We need the upright strip that closes the gap between liner and outer shell at each side of a refrigerator's door opening. It must keep the cold liner from chilling the steel front.

Measure x from the cabinet's centre line and y back from its front face.
- Shell: a 0.8 mm steel flange, front at y = 0, ending at x = 272.
- Liner wall: 0.8 mm steel, chamber face at x = 254, front edge at y = 1.5. Sealant in the liner's corners starts at y = 14.
- The opening in the shell runs from 97 to 1,499 mm above the floor. Horizontal strips of the same section meet this one at both corners.
- Foam is poured behind it and sets against it.
- The door seal closes on the flange, so nothing may stand proud of y = 0.

Chamber 2 °C, room 30 °C; wiped with detergent and 70% ethanol. Quantity: 6,000 a year, two per cabinet.

Heat sets the material. Over the 17.2 mm gap and 1.4 m of height, 0.8 mm steel would pass about 3.3 W/K; 1.5 mm PVC passes 0.17 × 0.0015 × 1.401 / 0.0172 = 0.02 W/K. PVC also extrudes to a constant section, which is all this strip needs.

The face is 19.5 mm wide and flush with the flange. One leg, 8 mm deep, stands against the flange's edge and is gripped by the foam. The other, 14 mm deep, lies on the chamber side of the liner wall, so it hides the raw edge and ends where the sealant begins. All walls are 1.5 mm, which lets the profile cool evenly. The chamber-side corner has a 0.8 mm chamfer.

The strip is sawn to 1,401 mm, +0/−0.5, and mitred at 45° at both ends to meet the horizontal strips. The bare steel opening is 1,402 mm high, but 0.1 mm of paint on each edge leaves 1,401.8 mm: a strip of the full height would be 0.2 mm too long, and a strip that is too long bows out towards the door seal. This one has 0.8 to 1.3 mm of play, with tape over the mitres while the foam is poured.

The warmth of foaming can use up that play: from 20 to 40 °C, 1.4 m of PVC outgrows the steel by (0.07 − 0.012) × 1.4 × 20 = 1.6 mm. So the rim of the foaming plug holds the strip's face flush until the foam has set.

The model, in CadQuery:

```python
"""Breaker stile, drawn lying down: its length runs along x, with the middle at x = 0.

y = 0 is the flange's edge (the brief's x = 272), and y grows towards the chamber.
z = 0 is the cabinet's front face, and the legs run back towards -z.
"""

import cadquery as cq

ROOF = 1524
FLANGE = 25
SILL = 97
LINTEL = ROOF - FLANGE
PLAY = 1  # for paint on the opening's edges, and for sawing

BREAKER = [(0, 0), (0, -8), (1.5, -8), (1.5, -1.5), (18, -1.5), (18, -14), (19.5, -14), (19.5, -0.8), (18.7, 0)]
length = LINTEL - SILL - PLAY

mitre = (
    cq.Workplane("XY")
    .polyline([(-length / 2 - 1, -1), (length / 2 + 1, -1), (0, length / 2)])
    .close()
    .extrude(20, both=True)
)

result = (
    cq.Workplane("YZ")
    .polyline(BREAKER)
    .close()
    .extrude(length / 2, both=True)
    .intersect(mitre)
)
```
